A bush is needed to close the socket of an air fitting, back up its grab ring and guide its release button. From the socket's mouth inward, the plastic bore is 8.30 mm at 1.3 mm depth and 8.24 mm at 4.15 mm; the outer 1.3 mm of wall has spare stock that can be formed inward hot, to a mouth 9.6 mm outside. The grab ring's rim, 8.15 mm across, has its outer face 4.30 mm deep and needs 0.15 mm of end play. The button has a 5.8 mm stem with a sprung 6.5 mm catch, whose back rests 2.0 mm deep and may move out 0.35 mm; its 7 mm hub rests 1.1 mm outside the mouth and must stop after 0.45 mm inward. The outward load is 57 N, or 111 N on test, in a fitting wiped with water and ethanol. Output is 900,000 a year.

The bush must keep its shape while hot plastic is pressed around it, which favours metal. At this volume zinc die casting beats turning, since the piece leaves the die in shape; nickel over copper protects it from wiping.

A 7.7 mm neck, 1.3 mm long, receives the formed wall. The barb in front of it is 8.32 mm across, so 57 N bears on 7.8 mm², or 7 MPa, and 111 N makes 14 MPa. Plating makes the barb about 0.06 mm tight, enough to hold the bush until the mouth is formed. The 9.5 mm flange lets the forming tool pass over it to the mouth.

Inside, a 6.0 mm bore guides the stem. Its shoulder, 1.65 mm deep, stops the catch after 0.35 mm, and the recess behind is 6.65 mm or wider to clear it. The flange is 0.65 mm thick, which sets the hub's 0.45 mm stroke. The inner end stops 0.15 mm short of the rim.

The model, in OpenSCAD:

```openscad
// Guide. Its tapered barb is pressed in lightly, and the swaged mouth then holds it for good.
// Its end takes the pull on the grab ring, and its inner shoulder holds the button.
// z runs outward from the centre of the fitting, and the socket's mouth is at MOUTH_Z, so a depth is MOUTH_Z - z.

$fn = 96;

DIE_DRAFT = 2;  // degrees, in zinc
LEAD = 0.2;
MOUTH_Z = 14.2;
STACK_Z = 7.7;
BACK_L = 2.5;
SPIGOT_L = 0.5;
STRIP = 0.2;
RING_PLAY = 0.15;  // end play of the grab ring's rim, in which it twists
FLANGE_D = 9.5;
FLANGE_T = 0.65;
FLANGE_EDGE_R = 0.25;
GUIDE_BORE = 6;
RECESS_D = 6.65;
SHOULDER_Z = 12.55;
BARB_D = 8.32;  // plated, the land is 0.06 tight in the socket
BARB_TIP_D = 8.1;
BARB_LAND = 0.4;
BARB_Z = 12.9;
NECK_D = 7.7;  // the socket's mouth is swaged into the neck
BACK_Z = STACK_Z - SPIGOT_L;
RIM_Z = BACK_Z + BACK_L;
GUIDE_Z = RIM_Z + STRIP + RING_PLAY;
GUIDE_FACE_Z = MOUTH_Z + FLANGE_T;

ARC_STEPS = 12;  // facets in a rounded corner

// What draft adds to a diameter over this length.
function taper(length, degrees = DIE_DRAFT) = 2 * length * tan(degrees);

function unit(v) = v / norm(v);

// The arc that rounds corner c between its neighbours a and b.
function corner_arc(a, c, b, radius) =
    let (
        u = unit(a - c),
        v = unit(b - c),
        half = acos(u * v) / 2,
        inward = unit(u + v),
        centre = c + inward * radius / sin(half),
        middle = atan2(-inward[1], -inward[0]),
        sweep = -sign(cross(u, v)) * (90 - half)
    )
    [for (i = [0 : ARC_STEPS])
        let (angle = middle + sweep * (2 * i / ARC_STEPS - 1))
        centre + radius * [cos(angle), sin(angle)]];

// The half section of a round piece, from [diameter, z] points; a third number rounds that corner.
module half_section(points) {
    n = len(points);
    corners = [for (p = points) [p[0] / 2, p[1]]];
    polygon([
        for (i = [0 : n - 1])
            each len(points[i]) == 3
                ? corner_arc(corners[(i + n - 1) % n], corners[i], corners[(i + 1) % n], points[i][2])
                : [corners[i]]
    ]);
}

module guide() {
    rotate_extrude()
        half_section([
            // flange
            [FLANGE_D, MOUTH_Z],
            [FLANGE_D - taper(FLANGE_T), GUIDE_FACE_Z, FLANGE_EDGE_R],
            // bore
            [GUIDE_BORE + taper(GUIDE_FACE_Z - SHOULDER_Z), GUIDE_FACE_Z, LEAD / 2],
            [GUIDE_BORE, SHOULDER_Z],
            // recess
            [RECESS_D, SHOULDER_Z],
            [RECESS_D + taper(SHOULDER_Z - GUIDE_Z), GUIDE_Z],
            // barb
            [BARB_TIP_D, GUIDE_Z, LEAD / 2],
            [BARB_D, BARB_Z - BARB_LAND],
            [BARB_D, BARB_Z],
            // neck
            [NECK_D, BARB_Z],
            [NECK_D, MOUTH_Z]
        ]);
}

guide();
```
